This part closes the open end of a 6 mm steel gas tube in a plasma cleaner's vacuum chamber and holds the tube in place, 200 times a year. From the point where the tube's axis meets the chamber's left wall at a right angle, the tube ends 3 off the wall, and an M4 stud, 16 long with a weld flange of 5.5 x 1 at its root, stands 14 to the rear; the wall is flat up to 13 above that point, and a tray slide begins 15 below. The tube weighs about 50 g and its other end sits only 3 deep in a plain hole in the rear wall, so tube and holder go in together by moving rearward, must not creep forward again, and come out for cleaning with one spanner, all in oxygen plasma and without grease or zinc.

Tube and holder arrive from the front, so the holder has a fork and not a hole: a 4.5 slot, open to the rear, slides over the stud while the tube enters the rear wall. The slot's closed end meets the stud and sets how deep the tube goes. One nut then clamps the fork to the wall, over a washer of 9 x 0.8 that bridges the slot; the bare nut would catch little more than 1 mm of aluminium on each side and dig in.

It is milled from 6061 aluminium, which brings no zinc coating into the chamber and, unlike PTFE, does not creep under the nut. The block is 30 x 16 x 10. A blind socket of 6.1 bore and 7 deep leaves a floor of 3, which caps the tube. The 0.1 of play lets the tube slip in by hand, and what little gas creeps back along 7 mm of it ends up in the chamber anyway.

On the wall side the slot widens to 6.5 for a depth of 1.2. Without that the block would stand on the stud's 1 mm weld flange and rock.

The part in build123d (millimetres):

```python
"""Gas tube holder. Caps the gas tube and keeps it in its seat in the rear wall; its fork slides onto a stud of the left wall. The origin is where the tube's axis meets that wall; x runs to the rear, y up and z off the wall"""

from build123d import *

CUT = Mode.SUBTRACT
WELD_FIT = 0.1
GAS_TUBE = 6
HOLDER, HOLDER_NOSE, HOLDER_FLOOR, HOLDER_STUD, HOLDER_SLOT = (30, 16, 10), 8, 3, 14, 4.5  # the gas tube's holder; its stud lies behind the tube
SLIDE_RELIEF = (6.5, 1.2)


def disc(d, z0, z1, spots=((0, 0),), mode=Mode.ADD, on=Location()):
    """Cylinders or round holes from z0 to z1."""
    with Locations(*[on * Location((x, y, (z0 + z1) / 2)) for x, y in spots]):
        Cylinder(d / 2, abs(z1 - z0), mode=mode)


def block(w, h, z0, z1, spots=((0, 0),), mode=Mode.ADD, r=0, on=Location()):
    """Blocks or pockets w x h from z0 to z1, with corners of radius r."""
    with BuildSketch(Plane(on).offset(z0)) as outline:
        with Locations(*spots):
            RectangleRounded(w, h, r) if r else Rectangle(w, h)
    extrude(outline.sketch, z1 - z0, mode=mode)


def slots(length, width, z0, z1, spots, turn=0, on=Location()):
    """Round-ended slots from z0 to z1."""
    with BuildSketch(Plane(on).offset(z0)) as outline:
        with Locations(*spots):
            SlotOverall(length, width, rotation=turn)
    extrude(outline.sketch, z1 - z0, mode=CUT)


length, high, thick = HOLDER
with BuildPart() as holder:
    block(length, high, 0, thick, [(length / 2 - HOLDER_NOSE, 0)], r=2)
    disc(GAS_TUBE + WELD_FIT, HOLDER_FLOOR, thick, mode=CUT)
    for wide, deep in ((HOLDER_SLOT, thick), SLIDE_RELIEF):  # for the stud and its weld
        slots(length + wide, wide, 0, deep, [(HOLDER_STUD + length / 2, 0)])

result = holder.part
```
